- Leads a bundle of wires out through the steel wall of a power supply, guards them from the edge and takes the pull off their solder joints.
- Bundle: 51 wires of 2 mm, about 16.7 across when round. Plugs up to 52 wide are already on, and the other ends are soldered.
- Datum: the bundle's axis, at the middle of the wall's thickness.
- Wall: 0.76 thick, with a notch 21.5 wide, open at the top and round below the axis. A slot 2.5 wide goes on down to 12.25 below the axis.
- A cover closes the notch 12.25 above the axis.
- Inside, 10 mm is free before a circuit board.
- Pull: 15 N, when someone carries the supply by its wires.
- Flame-retardant; 60,000 a year.

Nothing can be threaded through a closed ring once the plugs are on, so this ring is slit and springs open over the wires. That needs a tough plastic: nylon 6, flame-retardant, injection-moulded.

A groove 1.0 wide sits on the wall, between flanges of 24 that overlap the notch by 1.25. A 2 mm key in the slot stops it turning and keeps the slit at the top, under the cover, where no wire can work out.

Inward it carries a collet, 20 outside and 16.8 in the bore, for a standard cable tie. The slit is 1.5 wide at the bore. Drawn shut, it takes 1.5 / π = 0.5 off the diameter, so the bore closes to 16.3 on a 16.7 bundle and grips. Whether it holds 15 N must be tested.

The bore is narrowest under the tie and widens both ways, so a slide can leave from each end.

The model, in OpenSCAD:

```openscad
// Bushing. A slit ring: it springs over the wires, its groove sits in the notch of the harness wall, and a tie draws its collet shut on them.

$fn = 96;
eps = 0.01;

T = 0.76;
FIT = 0.25; // the groove is this much wider than the wall
BUSH_BORE = 16.8;
BUSH_NECK = 21;
BUSH_D = 24;
BUSH_L = 4.4;
// from the wall's middle inward
COLLET_D = 20;
COLLET_L = 7.5;
COLLET_TIE = 5;
BUSH_SLIT = 1.5;
BUSH_KEY = 2; // the key keeps the slit under the cover

// profile points are [x, radius]
BUSH_BORE_LINE = [
    [-COLLET_L, BUSH_BORE / 2 + 0.3],
    [-COLLET_TIE, BUSH_BORE / 2],
    [BUSH_L / 2, BUSH_BORE / 2 + 0.6]
];

groove = (T + FIT) / 2;
lean = 0.2;
flange = [
    [BUSH_L / 2 - lean, BUSH_D / 2],
    [groove + lean, BUSH_D / 2],
    [groove, BUSH_NECK / 2]
];

module ring() {
    profile = concat(
        BUSH_BORE_LINE,
        flange,
        [for (i = [2:-1:0]) [-flange[i][0], flange[i][1]]],
        [[-BUSH_L / 2, COLLET_D / 2], [lean - COLLET_L, COLLET_D / 2]]
    );
    rotate([0, 90, 0])
        rotate_extrude()
            polygon([for (p = profile) [p[1], p[0]]]);
}

module key() {
    translate([-1, -BUSH_KEY / 2, lean - BUSH_D / 2])
        cube([2, BUSH_KEY, (BUSH_D - COLLET_D) / 2 - lean]);
}

module slit() {
    rotate([90, 0, 90])
        linear_extrude(height = 2 * (COLLET_L + eps), center = true)
            polygon([[0, 0], [BUSH_SLIT, BUSH_BORE], [-BUSH_SLIT, BUSH_BORE]]);
}

difference() {
    union() {
        ring();
        key();
    }
    slit();
}
```
